A lithium battery lies on the plastic floor of a portable chessboard and needs a cover that holds it down and closes it in.

Measured from the pack's middle, on the floor:
- The pack is 68 mm long (x), 55.5 mm wide (y) and 18.8 mm high, with long sides rounded like the cells inside. A foam pad, 2 mm thick, goes on top and should be squeezed by about 0.6 mm.
- Two screws with 4 mm shoulders come up through the floor at x = ±42.5, y = 0. The shoulders end 2 mm above the floor, and a washer and nut go on top.
- Three thin leads leave at the end x = -34, at y = -15, 8 mm up.
- A moving bridge comes as near as y = 27 when it hits its bumpers; its underside is 19.3 mm up. Other moving parts pass at 23 mm.

The board may be stood on edge. Plastic here must meet UL 94 V-0. Yearly need: 1,000, with little money for tooling.

A thin box with rounded shoulders, in a flame-rated plastic, is a natural moulding, and this one is small enough for a cheap two-plate tool. It is ABS V0 with 1.5 mm walls and 1 degree of draft, and everything releases in one straight pull.

The height follows from the contents: 18.8 + 2 - 0.6 + 1.5 = 21.7 mm, under the 23 mm limit. The pack has at least 0.3 mm of play on each side, so the walls hold it when the board stands on edge, and the squeezed foam keeps it from rattling.

Square shoulders would be struck by the bridge: at 19.3 mm height the wall would stand at y = 29.6. The long top edges are therefore rounded at 10.5 mm outside, following the cells. That brings the wall in to about 25.9 mm there.

Two ears, 2 mm thick with 4.5 mm holes, take the screws. The leads leave by a notch in the end wall, 7 mm wide at its foot and 12 mm high. Its sides lean 4 degrees, so the tool can shut off there without a slide.

The model, in CadQuery:

```python
"""Battery cover."""

import math
import cadquery as cq

M4_CLEAR = 4.5
CONTROL_AT = (-135, -204.5)
CONTROL_SOCKETS = {"battery": (3, -1, -35), "right motor": (4, -1, -24), "left sensors": (5, -1, -11), "right sensors": (5, -1, 3),
                   "bridge home": (2, -1, 14), "head": (6, -1, 26), "left motor": (4, 1, 12)}
PACK, PACK_AT, FOAM = (68, 55.5, 18.8), (137, -224.5), (50, 35, 2)  # three 18650 cells side by side
COVER_T, COVER_PLAY, COVER_DRAFT, COVER_R, COVER_SHOULDER, FOAM_SQUEEZE = 1.5, 0.3, 1, 1, 9, 0.6
COVER_H = PACK[2] + FOAM[2] - FOAM_SQUEEZE + COVER_T
COVER_EAR, COVER_EAR_T, COVER_SCREW = 12, 2, 42.5
LEAD_NOTCH, LEAD_LEAN, LEAD_Y = (7, 12), 4, CONTROL_AT[1] + CONTROL_SOCKETS["battery"][2] - PACK_AT[1]


def cover_body(wall):
    """The room for the pack with `wall` added round it, drafted toward the top. Its shoulders follow the cells, and so clear the bridge."""
    high = COVER_H - COVER_T + wall
    grow = COVER_PLAY + wall + high * math.tan(math.radians(COVER_DRAFT))
    return (
        cq.Workplane("XY")
        .rect(PACK[0] + 2 * grow, PACK[1] + 2 * grow)
        .extrude(high, taper=COVER_DRAFT)
        .faces(">Z").edges("|X").fillet(COVER_SHOULDER + wall)
        .faces("<X or >X").edges().filter(lambda e: e.Center().z > 1).fillet(COVER_R + wall)
    )


def lead_notch():
    """The battery lead's way out through the cover's end wall."""
    width, high = LEAD_NOTCH
    top = width / 2 - high * math.tan(math.radians(LEAD_LEAN))
    return (
        cq.Workplane("YZ", origin=(0, LEAD_Y, 0))
        .polyline([(-width / 2, 0), (width / 2, 0), (top, high), (-top, high)]).close()
        .extrude(-PACK[0])
        .edges("|X").edges(">Z").fillet(COVER_T)
    )


outside, room, notch = cover_body(COVER_T), cover_body(0), lead_notch()
ears = (
    cq.Workplane("XY")
    .slot2D(2 * COVER_SCREW + COVER_EAR, COVER_EAR)
    .extrude(COVER_EAR_T, taper=COVER_DRAFT)
)
screws = (
    cq.Workplane("XY")
    .pushPoints([(-COVER_SCREW, 0), (COVER_SCREW, 0)])
    .circle(M4_CLEAR / 2)
    .extrude(COVER_EAR_T, both=True)
)
cover = outside.union(ears)
roots = cover.edges("|Y").filter(lambda e: abs(e.Center().z - COVER_EAR_T) < 1e-3)
cover = roots.fillet(COVER_T / 2).cut(room).cut(screws).cut(notch)

result = cover
```
